The wearer's toes press on this lid, which closes the electronics tray of a powered shoe. A radio antenna works beneath it. Sizes in mm, with x from the sole's heel end, y from the centreline and z from the floor.
- The tray's rim is at z 36. Its rear lip ends at x 221.4. From x 242 forward a lip's inner face runs 5.4 inside the sole's edge; behind that the tray's flanks are plain, at y ±45.
- As the shoe bends, tray and lid rise between brackets at y ±47.
- The circuit board's top is at z 31.6. The lid holds it down at four M3 threads below: x 229.5, y ±36 and x 269.5, y ±20. Tray posts also support the board at x 244, y ±16.
- A force film, 18.3 across and 0.5 thick, lies flush on top at x 243, y 4, with its lead passing down.
- Load: 2,200 N. 30 a year.

Metal would screen the antenna, so the lid is PA12. It is powder printed, which also gives the supports underneath without extra parts. Nylon is soft, so the plate is 6 mm thick and has help from below.

Four bosses, 4.4 mm long, reach down to the board, and the lid's screws clamp the board through them. Two conical props stand over the tray's middle posts. They end 0.3 mm above the board, so they stay clear until a foot bends the lid, and then pass the load through the board into the tray.

The flanks are flat at y ±45, flush with the tray, which leaves 2 mm to each bracket. A bevel 1.5 mm wide and 4 mm high along their top edges leads the lid in if the foam lets it drift sideways.

The film has a recess 0.5 mm deep and a 4.5 x 9 mm slot for its lead. The screw holes are countersunk.

The model, in FreeCAD:

```python
"""Toe lid."""

import math
import FreeCAD as App
import Part
from FreeCAD import Vector

SOLE_LENGTH = 300
SOLE_PLAN = [(0, 31, 30), (38, 48, 83), (121, 44, 400), (229, 55.5, 140), (287, 33, 55), (SOLE_LENGTH, 9, 14)]
RIM_WIDTH = 3.9
GLUE = 0.1
TRAY_INSET = RIM_WIDTH + GLUE
LID_INSET = 1.7
TOE_START, TOE_TOP, TOE_LID = 220, 36, 6
TOE_FLANK = 45
FLANK_BEVEL = (1.5, 4)
TOE_SCREWS = [(x, side * y) for x, y in ((229.5, 36), (269.5, 20)) for side in (-1, 1)]
POST = 7.4
M3_CLEAR = 3.4
M3_HEAD = 6.72
FILM_D, FILM_TAIL, FILM_TAIL_WIDTH, FILM = 18.3, 40, 7.6, 0.5  # force-sensing films
TOE_FILM_AT = (243, 4)
TAIL_SLOT = (4.5, 9)
BOARD_Z = 30
BOARD_THICK = 1.6
BOARD_PLAY, BOARD_PROPS, PROP_D, PROP_ROOT = 0.3, [(244, -16), (244, 16)], 6, 9  # trodden on, the lid's props bear through the board on posts of the tray
TOE_LID_TOP = TOE_TOP + TOE_LID
UP, DOWN = Vector(0, 0, 1), Vector(0, 0, -1)


def profile(corners, z=0):
    """The face inside a list of corners, each rounded to its radius."""
    arcs = []
    for i, (x, y, r) in enumerate(corners):
        corner = Vector(x, y, z)
        before, after = corners[i - 1], corners[(i + 1) % len(corners)]
        u = (Vector(before[0], before[1], z) - corner).normalize()
        v = (Vector(after[0], after[1], z) - corner).normalize()
        half = u.getAngle(v) / 2
        reach = r / math.tan(half)
        middle = corner + (u + v).normalize() * (r / math.sin(half) - r)
        arcs.append((corner + u * reach, middle, corner + v * reach))
    edges = []
    for i, (start, middle, end) in enumerate(arcs):
        edges.append(Part.Arc(start, middle, end).toShape())
        edges.append(Part.LineSegment(end, arcs[(i + 1) % len(arcs)][0]).toShape())
    return Part.Face(Part.Wire(edges))


def rounded_rectangle(x0, x1, y0, y1, r, z):
    return profile([(x0, y0, r), (x1, y0, r), (x1, y1, r), (x0, y1, r)], z)


def toe_plan(inset, start, z=0):
    """An outline at the toe, so far inside the sole's edge. Its flanks are flat where they rise between the brackets."""
    outline = profile([*SOLE_PLAN, *((x, -y, r) for x, y, r in reversed(SOLE_PLAN))])
    face = outline.makeOffset2D(-inset)
    face.translate(Vector(0, 0, z))
    flank = TOE_FLANK + TRAY_INSET + LID_INSET - inset
    return face.common(Part.makeBox(SOLE_LENGTH, 2 * flank, 2 * z + 2, Vector(start, -flank, -1))).Faces[0]


lid = toe_plan(TRAY_INSET + LID_INSET, TOE_START + LID_INSET, TOE_TOP).extrude(UP * TOE_LID)
lid = lid.makeChamfer(0.4, [e for e in lid.Edges if e.BoundBox.ZMin > TOE_LID_TOP - 0.01])

width, height = FLANK_BEVEL
bevel = [(TOE_FLANK + width, TOE_LID_TOP - 2 * height), (TOE_FLANK - width, TOE_LID_TOP)]
points = [Vector(0, y, z) for y, z in [*bevel, *((-y, z) for y, z in reversed(bevel))]]
lid = lid.common(Part.Face(Part.makePolygon(points + points[:1])).extrude(Vector(SOLE_LENGTH, 0, 0)))

gap = TOE_TOP - BOARD_Z - BOARD_THICK
posts = [Part.makeCylinder(POST / 2, gap, Vector(x, y, TOE_TOP - gap)) for x, y in TOE_SCREWS]
prop = gap - BOARD_PLAY
props = [Part.makeCone(PROP_D / 2, PROP_ROOT / 2, prop, Vector(x, y, TOE_TOP - prop)) for x, y in BOARD_PROPS]
lid = lid.multiFuse(posts + props).removeSplitter()

for x, y in TOE_SCREWS:
    top = Vector(x, y, TOE_LID_TOP)
    lid = lid.cut(Part.makeCylinder(M3_CLEAR / 2, TOE_LID + gap + 1, top, DOWN))
    lid = lid.cut(Part.makeCone(M3_HEAD / 2, 0, M3_HEAD / 2, top, DOWN))

# The film lies in the top, its tail towards -y
x, y = TOE_FILM_AT
play = 0.3
floor = TOE_LID_TOP - FILM
half_tail = FILM_TAIL_WIDTH / 2 + play
film = Part.makeCylinder(FILM_D / 2 + play, 2, Vector(x, y, floor))
tail = rounded_rectangle(x - half_tail, x + half_tail, y - FILM_TAIL - 1 - play, y, 1.6, floor).extrude(UP * 2)
lid = lid.cut(film.fuse(tail).removeSplitter())

slot_y = y - FILM_TAIL + 0.5
length, across = TAIL_SLOT
slot = rounded_rectangle(x - across / 2, x + across / 2, slot_y - length / 2, slot_y + length / 2, 1.6, floor - TOE_LID)
lid = lid.cut(slot.extrude(UP * 2 * TOE_LID))

result = lid.removeSplitter()
Part.show(result)
```
